- Joins the lower skin of a robot's base to the band above it, and locates a removable cover over that band. One behind the middle of each side; 800 a year.
- Heights from the floor: the skin ends at a crease at 93 mm, the band runs from there to 109, the cover starts at 111.
- All three are 3 mm ABS. Outside, the crease is 287.5 mm from the robot's axis at mid-side. In plan it curves on a 575 mm radius for 120 mm each way, then on 201 mm.
- Below the crease the wall leans out by 3.3 degrees going up; above it, band and cover lean in by 23.8 degrees.
- The skin is the robot's bumper: a knock brings up to 176 N across the joints.
- Brackets 90 mm wide fill the corners.
- The cover is pulled off for service and must find its place again.

Two butt edges of 3 mm sheet give glue almost nothing to hold, so the joint needs a strip behind it. The strip is vacuum-formed from ABS like the skins. It then takes the same cement, moves with them in heat, and gets the kink and the curve in one step.

It is 2 mm thick and 300 mm long, and lies 0.2 mm off the walls for the glue. It reaches 10 mm below the crease and 26 mm above it. The first 10 mm bond to the skin and the next 16 to the band. A knock square on a side pushes the strip inward and pries it off the skin. Even if one strip took the whole knock at its top, 31 mm above the middle of the smaller bond, and spread it over its length, that bond would see 176/(300 × 10) + 176 × 31/(300 × 10²/6) = 1.15 MPa at the crease, against some 5 MPa for cemented ABS. The strip itself would bend there with 176 × 26/(300 × 2²/6) = 23 MPa, against about 40 MPa at yield.

The top stands 8 mm above the cover's lower edge and stays unglued. The cover goes on over it and lies flush with the band, and a kick at that seam is passed on to the strip instead of pushing the edge inward.

The part in CadQuery (millimetres):

```python
"""Skirt lap. One of four strips that are bonded behind the crease: they locate the band and the cover on the skirt, and carry a knock across both seams"""

import math
import cadquery as cq

WALL, BOND_LINE = 3, 0.19  # all formed shells, and the glue on them
BASE_HALF = 287.5
CORNER_RATIO, SIDE_RATIO = 0.7, 2  # radii of the base's corners and sides, over its half width
SKIRT_Z = 32
CREASE_Z = 93
SKIRT_FOOT_HALF = 284
SKIRT_LAP = (2, 10, 26, 300)
COVER_TOP = 178
COVER_TOP_HALF = 250
SKIRT_SLOPE, COVER_SLOPE = (BASE_HALF - SKIRT_FOOT_HALF) / (CREASE_Z - SKIRT_Z), (BASE_HALF - COVER_TOP_HALF) / (COVER_TOP - CREASE_Z)


def sin(degrees):
    return math.sin(math.radians(degrees))


def cos(degrees):
    return math.cos(math.radians(degrees))


def turned(point, degrees):
    x, y = point
    return x * cos(degrees) - y * sin(degrees), x * sin(degrees) + y * cos(degrees)


def plan(half, z=0, inset=0):
    """The base's outline: four flat arcs and four corner arcs."""
    side, corner = SIDE_RATIO * half, CORNER_RATIO * half
    back = side - half
    centre = (math.sqrt(2 * (side - corner) ** 2 - back ** 2) - back) / 2
    reach = (side - inset) / (side - corner)
    a, b = centre * reach, (centre + back) * reach - back
    diagonal = centre + (corner - inset) * cos(45)
    arcs = [((b, -a), (half - inset, 0), (b, a)), ((b, a), (diagonal, diagonal), (a, b))]
    return cq.Wire.assembleEdges(
        [cq.Edge.makeThreePointArc(*[cq.Vector(*turned(p, turn), z) for p in arc]) for turn in (0, 90, 180, 270) for arc in arcs]
    )


def slope_half(z):
    return BASE_HALF - (z - CREASE_Z) * COVER_SLOPE


def skirt_half(z):
    return SKIRT_FOOT_HALF + (z - SKIRT_Z) * SKIRT_SLOPE


def crease_room(wall, past):
    """The room inside the skirt and its band, about the crease."""
    _, below, above, _ = SKIRT_LAP
    low, high, inset = CREASE_Z - below - past, CREASE_Z + above + past, WALL + BOND_LINE + wall
    slant = inset * math.hypot(1, COVER_SLOPE)
    knee = CREASE_Z - (slant - inset) / (COVER_SLOPE + SKIRT_SLOPE)
    sections = [*[plan(skirt_half(z), z, inset) for z in (low, knee)], plan(slope_half(high), high, slant)]
    return cq.Workplane(obj=cq.Solid.makeLoft(sections, True))


thick, _, _, length = SKIRT_LAP
strip = cq.Workplane("XY", origin=(0, 0, SKIRT_Z)).box(length, BASE_HALF, COVER_TOP - SKIRT_Z, centered=(True, False, False))

result = crease_room(0, 0).intersect(strip).cut(crease_room(thick, 1))
```
